- One of three folding legs of a music stand.
- Datum: its pivot in the hub, a 5 mm rivet, 173 mm above the floor and 40 mm from the post's axis. The fork there is 22.3 mm wide, and 21 mm at its open outer end, with 14.2 mm free round the pivot.
- In use the leg slopes down at 28°. It swings 63° to fold.
- A brace pivots on its side on a second 5 mm rivet, parallel to the first and 157 mm from it.
- A rubber foot with a 19.1 mm bore, 29 mm deep, is stretched over the outer end and adds 9 mm. It must meet the floor 345 mm from the post's axis.
- Load: 54 N upward at the foot.
- Light to carry; damp storage.
- 150,000 a year, three to a stand.

The foot's load bends the leg most at the brace's pivot: 54 N × 166 mm = 9 N m. A 20 x 1 mm steel tube takes that at 34 MPa, far below the 235 MPa yield of S235. It also fits the fork's 21 mm end and stretches the foot's bore by 0.9 mm, which holds the foot on.

The tube is 352 mm long. Ten millimetres lie behind the hub's pivot, so its corners turn within 14.15 mm and just clear the fork.

Both 5.2 mm cross holes run sideways, level with the tube's middle, where bending stresses the wall least. They are drilled in one jig, because the 157 mm between them sets how far the leg spreads.

Beyond that it is plain sawn tube, powder coated against damp, with no bends or welds.

The part in CadQuery (millimetres):

```python
"""Leg."""

import cadquery as cq

LEG_WALL = 1
LEG_D = 20
LEG_L = 352
LEG_TAIL = 10
LEG_PIVOTS = 157
RIVET_HOLE = 5.2


def tube(d, wall, length):
    return cq.Workplane("XY").circle(d / 2).circle(d / 2 - wall).extrude(length)


rivet_holes = (
    cq.Workplane("XZ")
    .pushPoints([(0, 0), (0, LEG_PIVOTS)])
    .circle(RIVET_HOLE / 2)
    .extrude(LEG_D, both=True)
)

leg = tube(LEG_D, LEG_WALL, LEG_L).translate((0, 0, -LEG_TAIL)).cut(rivet_holes)

result = leg
```
